Two opposed pins let a filled compass bowl pitch in its gimbal ring, and at 2 g each carries 85 N across, or one alone 171 N endwise; 600 are made a year. All distances run from the bowl's centre along the axis: the ring is tapped M10 x 1 from 112.5 to 125 mm, an M4 set screw presses on the journal from below at 118.5 mm, and the bowl has a 12 mm spot face at 100 mm with a 4.5 mm blind hole 11 mm deep. The bowl must go in before the pins do, its end play has to be set within 0.2 mm in all, and the metal must resist salt and not be magnetic.

The pin has to be fitted from outside the ring and adjusted there, so it is a screw with a slotted end and a plain tip. The tip is 4.4 mm across and 8 mm long, with 0.1 mm of play in the bowl. The load acts 4 mm from the shoulder: 85 × 4 / 8.4 = 40 MPa.

Behind it, an 8.4 mm shank bridges the gap from ring to bowl and still passes through the M10 thread. Its shoulder is set 0.05 mm from the bowl's face, which makes 0.1 mm of end play for the pair. It also takes the end thrust, at 171 / 40 = 4 MPa.

The thread is interrupted by a plain land, 4.5 mm long, under the set screw. The screw bites there and can't bruise the thread, so the journal can be reset later.

Nickel silver resists salt and isn't magnetic. The part is turned and threaded from bar, then slotted 1.5 mm wide.

CAD program (FreeCAD, mm):

```python
"""Inner journal."""

import FreeCAD as App
import Part
from FreeCAD import Vector

SLOT = 1.5
CHAMFER = 0.5
RING_FLAT = 112.5
JOURNAL_D = 4.5
INNER_PLAY = 0.1
INNER_END_PLAY = 0.05
INNER_SHANK_D = 8.4
INNER_THREAD, INNER_END, INNER_PIN_L = (10, 1), 124.5, 8
LOCK_X = 118.5
LOCK_LAND = 4.5
PAD_X = 100
PLUG_D = 13


def turned(outline):
    """A body of revolution about z, from its (r, z) outline."""
    points = [Vector(r, 0, z) for r, z in outline]
    face = Part.Face(Part.makePolygon(points + points[:1]))
    return face.revolve(Vector(0, 0, 0), Vector(0, 0, 1), 360)


def solid_of(outline):
    return turned([(0, outline[0][1]), *outline, (0, outline[-1][1])])


def tube(inner_r, outer_r, length):
    return Part.makeCylinder(outer_r, length).cut(Part.makeCylinder(inner_r, length))


def driver_slot(z, width):
    return Part.makeBox(2 * PLUG_D, width, 2 * width, Vector(-PLUG_D, -width / 2, z - width))


INNER_THREAD_END, INNER_SHOULDER, INNER_LAND = RING_FLAT - INNER_END, PAD_X + INNER_END_PLAY - INNER_END, LOCK_X - LOCK_LAND / 2 - INNER_END


def inner_journal_outline():
    """From the pin's tip to the slotted end, which is on z = 0."""
    pin, shank, thread, tip = (JOURNAL_D - INNER_PLAY) / 2, INNER_SHANK_D / 2, INNER_THREAD[0] / 2, INNER_SHOULDER - INNER_PIN_L
    lead = thread - shank
    return [(pin - CHAMFER, tip), (pin, tip + CHAMFER), (pin, INNER_SHOULDER), (shank, INNER_SHOULDER), (shank, INNER_THREAD_END - lead),
            (thread, INNER_THREAD_END), (thread, -lead), (shank, 0)]


result = (
    solid_of(inner_journal_outline())
    .cut(tube(INNER_SHANK_D / 2, INNER_THREAD[0], LOCK_LAND).translated(Vector(0, 0, INNER_LAND)))
    .cut(driver_slot(0, SLOT))
)
Part.show(result)
```
